When a drone's arms are folded for transport, each motor end comes to lie beside the next arm's hinge. Something there has to carry it and keep it from swinging back out on a rough track.

The hinge offers an upright post, 9.5 mm wide and 47 mm high, centred on the arm's axis. In its outer face are two pilot holes for 2.9 mm tapping screws, 16.5 mm above and below that axis. The folded motor's mount has its underside 21 mm below the axis, and lies over the strip from about 10 to 33 mm out from the post's face. The operator can lift the motor end by a few millimetres as it comes in.

The motor end weighs 0.8 kg; count on five times its weight over bumps, so 40 N. It lives outdoors. Quantity: 12,000 a year, four per drone.

An L-shaped bracket carries the motor, and a strap round both keeps it in on a rough track. It has a back against the post and a foot under the motor. I mould it in PA6-GF30, 9.4 mm wide to match the post.

The foot's top lies 21 to 22 mm below the arm's axis. At its end a tip turns up by about 2 mm. The operator lifts the motor over it, and the motor's own weight then keeps it in while the drone stands still.

On a rough track the tip alone doesn't hold the motor. Its top is 19.8 mm below the axis, only 1.2 mm above the mount's underside, and a bump can throw the motor up that far, just as the operator lifts it. So four straps are sold with each drone as its transport lock. They are bought: polyester webbing with a cam buckle, 20 mm wide and 0.5 m long, which leaves 100 mm to pull on at a girth of 400 mm. The operator draws each one tight round a foot and the motor end that lies on it, and takes it off before flight, so that no loose end gets into a rotor.

The foot's sole rises toward the toe by about 1 in 5, and a tight strap could creep out along it and slip off. A lip under the toe, 3 mm deep, stops it. Between heel and lip the strap has 21.5 mm.

With 40 N at the tip, the foot's root sees 40 N x 25 mm = 1 N m. The foot is about 10 mm deep there and tapers toward the toe as the moment falls. It is hollowed from below to two walls of about 2.3 mm under a roof. The walls alone give some 77 mm³, so about 13 MPa. The strap loads the foot more than the bumps do. Drawn tight with a hard pull of 200 N, its two runs pull the foot's middle up with 400 N. The motor presses back about 10 mm nearer the root, where the foot's top is highest. That leaves 400 N x 10 mm = 4 N m, so about 52 MPa, and damp PA6-GF30 breaks at some 100 MPa. A bump that throws the motor up adds less than 0.1 N m.

The back has a pocket too, which keeps the plastic thin enough to cool evenly. The screw heads sit in counterbores, 4.5 mm from the post, so nothing catches the motor or its leads.

The model, in CadQuery:

```python
"""Motor rest. z = 0 is the face that looks to the body; x runs away from the post, y is up. A folded motor is lifted over the tip, which stops it from sliding out while it lies on the foot; a strap holds it down."""

import cadquery as cq

DRAFT, LEAST_DRAFT = 1, 0.6
FLANGE_Z = 23.5
REST_SCREW_Z, REST_THICK, REST_WIDTH, REST_TAB, REST_SEAT, REST_SINK_D = 16.5, 8.2, 9.4, 10, 4.5, 6
REST_HEEL = (0, -23.5), (9, -31)
REST_TOE = (30.5, -26.9), (30.5, -30), (33, -30), (33, -25.5)  # its lip keeps a 20 mm strap from slipping off the sole
REST_TIP, REST_FOOT = ((36, -19.8), (33.5, -19.8)), ((30, -22), (REST_THICK, -21))
REST_POCKET, REST_BACK_POCKET, REST_SOLE_POCKET = (5, 5.6), 24, (4, 28, -23.4)  # width, depth; length; from, to, roof
TAPPING_CLEAR = 3.2


def rest_back_pocket():
    width, depth = REST_POCKET
    return (
        cq.Workplane("YZ", origin=(0, 0, -REST_WIDTH / 2))
        .rect(REST_BACK_POCKET, width)
        .workplane(offset=depth)
        .rect(REST_BACK_POCKET - 0.2, width - 0.2)
        .loft(ruled=True)
    )


def rest_sole_pocket():
    start, end, top = REST_SOLE_POCKET
    outline = cq.Sketch().rect(end - start, REST_POCKET[0] - 0.4).vertices().fillet(1)
    return (
        cq.Workplane("XZ", origin=((start + end) / 2, top, -REST_WIDTH / 2))
        .placeSketch(outline)
        .extrude(10, taper=-DRAFT)
    )


def rest_sink(y):
    return cq.Workplane(obj=cq.Solid.makeCone(
        REST_SINK_D / 2, (REST_SINK_D + 0.2) / 2, REST_TAB - REST_SEAT,
        cq.Vector(REST_SEAT, y, -REST_WIDTH / 2), cq.Vector(1, 0, 0)))


points = [(0, FLANGE_Z), *REST_HEEL, *REST_TOE, *REST_TIP, *REST_FOOT, (REST_THICK, FLANGE_Z - 3.6),
          (REST_TAB, FLANGE_Z - 2), (REST_TAB, FLANGE_Z)]
side = cq.Sketch().polygon([*points, points[0]]).vertices().fillet(1)

screw_holes = (
    cq.Workplane("YZ", origin=(-1, 0, -REST_WIDTH / 2))
    .pushPoints([(-REST_SCREW_Z, 0), (REST_SCREW_Z, 0)])
    .circle(TAPPING_CLEAR / 2)
    .extrude(REST_THICK + 1)
)

result = (
    cq.Workplane("XY")
    .placeSketch(side)
    .extrude(-REST_WIDTH, taper=LEAST_DRAFT)
    .cut(screw_holes)
    .cut(rest_back_pocket())
    .cut(rest_sole_pocket())
    .cut(rest_sink(-REST_SCREW_Z))
    .cut(rest_sink(REST_SCREW_Z))
)
```
